- Covers the end of a robot's elbow axis, one on each side of the arm.
- Datum: the elbow axis, at the arm's outer face; outward is positive; mm.
- The arm has a round pocket Ø111, with a step Ø118 × 1.7 deep round its mouth for a foam ring, 2.5 thick when free.
- The only threads are three M3 in a steel flange at the pocket's bottom, at −30, on Ø96 at 90°, 210° and 330°. Other screw heads stand 5 above that flange.
- On one side a cable bundle crosses the axis and moves out as far as +2.5.
- Up to 25 outward is free.
- The ring pushes back with about 30 N a screw.
- Straps, knocks, coolant mist. 1,000 a year, the same part left and right.

The arm's face offers only a narrow step round the pocket, too little for a screw. The cap therefore brings its own legs: three hollow posts reach 30 mm down to the flange, with the screws at their feet. The posts also stop on steel, so the rim comes level with the arm's face and the foam is squeezed to exactly 1.7 mm.

Posts and shell make one moulding in ABS, black right through.

The shell is Ø117 and 8 mm high, with a 3 mm wall and a 4 mm edge radius. Its roof is 5 mm above the arm's face inside, 2.5 clear of the moving cables.

Each post has a 2.5 mm floor under the screw head. Its bore is 6.2 mm at the foot, for a 5.5 mm head, and widens upward by 0.8° a side, so that a plain pin in the mould can form it and draw out.

CAD program (FreeCAD, mm):

```python
"""Elbow cap."""

import math
import FreeCAD as App
import Part
from FreeCAD import Vector

CLEAR = {3: 3.4, 4: 4.5, 5: 5.5, 6: 6.6, 8: 9, 10: 11}


def polar(r, angle):
    return r * math.cos(math.radians(angle)), r * math.sin(math.radians(angle))


def ring(circle, count, first=0, at=(0, 0)):
    return [(at[0] + u, at[1] + v) for u, v in (polar(circle / 2, first + 360 * k / count) for k in range(count))]


PRONG_FLOOR = 77
PRONG_OUT = 112
PRONG_FLANGE = (110, 5)
CAP_D, CAP_COVER, CAP_POSTS = 117, (8, 4, 3), ring(96, 3, 90)

MOULD_DRAFT = 2


def tub(d, high, edge):
    body = Part.makeCone(d / 2, d / 2 - high * math.tan(math.radians(MOULD_DRAFT)), high)
    return body.makeFillet(edge, [e for e in body.Edges if abs(e.CenterOfMass.z - high) < 1e-4])


POST_LONG, POST_FOOT, POST_WALL, POST_FLOOR = PRONG_OUT - PRONG_FLOOR - PRONG_FLANGE[1], 6.2, 1.6, 2.5


def cap_posts():
    """Outside and bore of the hollow posts that reach down to the steel flange."""
    high, _, wall = CAP_COVER
    r, lean = POST_FOOT / 2, math.tan(math.radians(0.75))
    widening = (POST_LONG + high) * lean
    outside = Part.makeCone(r + POST_WALL, r + POST_WALL + widening, POST_LONG + high - wall + 1, Vector(0, 0, -POST_LONG))
    screw = Part.makeCylinder(CLEAR[3] / 2, POST_FLOOR, Vector(0, 0, -POST_LONG))
    bore = screw.fuse(Part.makeCone(r, r + widening, POST_LONG + high - POST_FLOOR, Vector(0, 0, POST_FLOOR - POST_LONG)))
    return [[shape.translated(Vector(u, v, 0)) for u, v in CAP_POSTS] for shape in (outside, bore)]


def cap_shapes():
    high, edge, wall = CAP_COVER
    return tub(CAP_D, high, edge), tub(CAP_D - 2 * wall, high - wall, edge - wall)


posts, holes = cap_posts()
outer, room = cap_shapes()
cap = outer.cut(room)
cap = cap.fuse(posts).removeSplitter()
cap = cap.cut(holes).removeSplitter()

result = cap
Part.show(result)
```
